On a drone's parachute release, a band is pushed up into this part and held there by a 2 mm pin until the pin is drawn forward. The part sits behind an upright 2 mm plate with clearance holes for M3 screws 6 mm to each side of the pin's hole; the band is 25 mm wide and 1 mm thick, with a 5 mm eyelet under 3 mm thick overall, whose centre lies 10 mm below the band's end. The pin comes through the plate from a crank and tilts by up to 2.3° as it moves, the band pulls down with 20 N, and the cradle's sides leave 56 mm of width. Staff reload it by feel outdoors, and 1,500 are made a year.

Reloading by feel is the main demand, so the part has to line up eyelet and pin by itself. I mill it from 16 mm square 6061-T6 bar, 30 mm long.

A pocket of 26.5 × 4 mm, open below, takes the band and its eyelet. Its roof lies 10 mm above the pin, so a band pushed home has its eyelet in line. The mouth has a 0.5 mm chamfer.

The pin runs in a 2.5 mm bore on both sides of the pocket: 4 mm of guide in front and a 3 mm wall behind. Held at both ends, it carries the 20 N without acting as a cantilever. The first 5 mm of the bore is opened to 3.2 mm. At the front face the tilted pin lies 7 × tan 2.3° = 0.3 mm off centre and would rub in the narrow bore. Two M3 threads in the front face take the screws.

The part in FreeCAD (millimetres):

```python
"""Latch fork."""

import FreeCAD as App
import Part
from FreeCAD import Vector

SIDES = (-1, 1)  # right, left
FORK, FORK_W, FORK_FOOT, FORK_BASE, FORK_ROOF = 16, 30, 4, 9, 2
FORK_POCKET, FORK_SLOT, FORK_LEAD = 26.5, 4, 0.5  # pushed home in this pocket, the band has its eyelet in line with the pin
FORK_BORE, FORK_RELIEF, FORK_LAND, FORK_SCREW_Y = 2.5, 3.2, 4, 6

fork = Part.makeBox(FORK, FORK_W, FORK, Vector(-FORK, -FORK_W / 2, -FORK_FOOT))

# pocket for the band, open at the foot
front, back = -FORK_BASE, -FORK_BASE - FORK_SLOT
middle = (front + back) / 2
end = FORK_POCKET / 2
straight = end - FORK_SLOT / 2
z = -FORK_FOOT
slot = Part.Wire([
    Part.LineSegment(Vector(front, -straight, z), Vector(front, straight, z)).toShape(),
    Part.Arc(Vector(front, straight, z), Vector(middle, end, z), Vector(back, straight, z)).toShape(),
    Part.LineSegment(Vector(back, straight, z), Vector(back, -straight, z)).toShape(),
    Part.Arc(Vector(back, -straight, z), Vector(middle, -end, z), Vector(front, -straight, z)).toShape(),
])
fork = fork.cut(Part.Face(slot).extrude(Vector(0, 0, FORK - FORK_ROOF)))

# lead-in around the mouth of the pocket
mouth = [
    e for e in fork.Edges
    if e.BoundBox.ZMax < -FORK_FOOT + 0.01
    and e.BoundBox.XMin > -FORK + 1
    and e.BoundBox.XMax < -1
]
fork = fork.makeChamfer(FORK_LEAD, mouth)

inward = Vector(-1, 0, 0)
holes = [
    Part.makeCylinder(FORK_BORE / 2, FORK + 1, Vector(0, 0, 0), inward),
    Part.makeCylinder(FORK_RELIEF / 2, FORK_BASE - FORK_LAND, Vector(0, 0, 0), inward),  # with room for the pin's swing
]
for s in SIDES:
    holes.append(Part.makeCylinder(1.5, FORK_BASE, Vector(0, s * FORK_SCREW_Y, 0), inward))  # M3
for hole in holes:
    fork = fork.cut(hole)

result = fork.removeSplitter()
Part.show(result)
```
